We need the piece that joins an alumina tube to a stainless vacuum flange, leak-tight. Heights are from the tube's foot, positive towards vacuum.

- Tube: 18.97 mm over its metallised foot, straight to height 5, then 19.6 mm. The piece also carries the foot face.
- Flange: 24.75 mm counterbore, entered from the vacuum side. Its 0.5 mm weld lip ends at height 9.2. The ledge below is cut to suit you.
- A 12.6 mm metal collar at up to 500 V passes through the centre, up to 0.2 mm off axis. Leave at least 0.2 mm of air; your piece is earthed.

Loads through the tube: 100 N towards the air side, or 100 N sideways acting 12.75 mm below the foot. Bakes reach 450 °C, and welding heat must not harm the ceramic joint. Quantity: 1,000 a year.

The piece must follow alumina at one end and take a weld at the other. Kovar does both. I turn it from bar, because 1,000 a year does not pay for drawing dies, and nickel-plate it for brazing, except on the weld lip.

It is a flared cup. A 19.0 mm seat with a 0.4 mm wall surrounds the ceramic, so it shrinks on and can give. The side load makes about 1,555 N·mm there, only 13 MPa. The ceramic stands on a 0.5 mm floor. The floor's 13.5 mm hole leaves 0.45 mm round a centred collar and 0.25 mm at its worst offset.

A cone opens the cup to a 24.7 mm band with a 0.5 mm wall, equal to the flange's lip, so both edges melt together. The cone rests on the ledge and takes the axial pull. It also puts the weld 6.4 mm beyond the end of the ceramic seat.

The part in OpenSCAD (millimetres):

```openscad
// Body. Its cone rests on the ledge of the flange's counterbore, and parts the weld from the braze.
// Heights here are from its front face, 0.5 below the tube's foot, positive towards vacuum.

$fn = 96;

wall = 0.4;  // Kovar, thin enough to follow the ceramic; always outside it, so that it shrinks on
lip = 0.5;  // lips that are fused edge to edge
body_l = 9.7;
body_bore = 13.5;
front_d = 19.8;
front_l = 3.05;
band_d = 24.7;
band_from = 5.75;
floor_t = 0.5;
body_seat_to = 3.3;
band_bore_from = 6;
body_seat_d = front_d - 2 * wall;
band_bore = band_d - 2 * lip;

// The section to revolve: two rows of [diameter, z] corners, each from the air end up.
module half_section(outside, inside) {
    inside_down = [for (i = [len(inside) - 1 : -1 : 0]) inside[i]];
    polygon([for (p = concat(outside, inside_down)) [p[0] / 2, p[1]]]);
}

outside = [[front_d, 0], [front_d, front_l], [band_d, band_from], [band_d, body_l]];
inside = [[body_bore, 0], [body_bore, floor_t], [body_seat_d, floor_t], [body_seat_d, body_seat_to],
          [band_bore, band_bore_from], [band_bore, body_l]];

rotate_extrude() half_section(outside, inside);
```
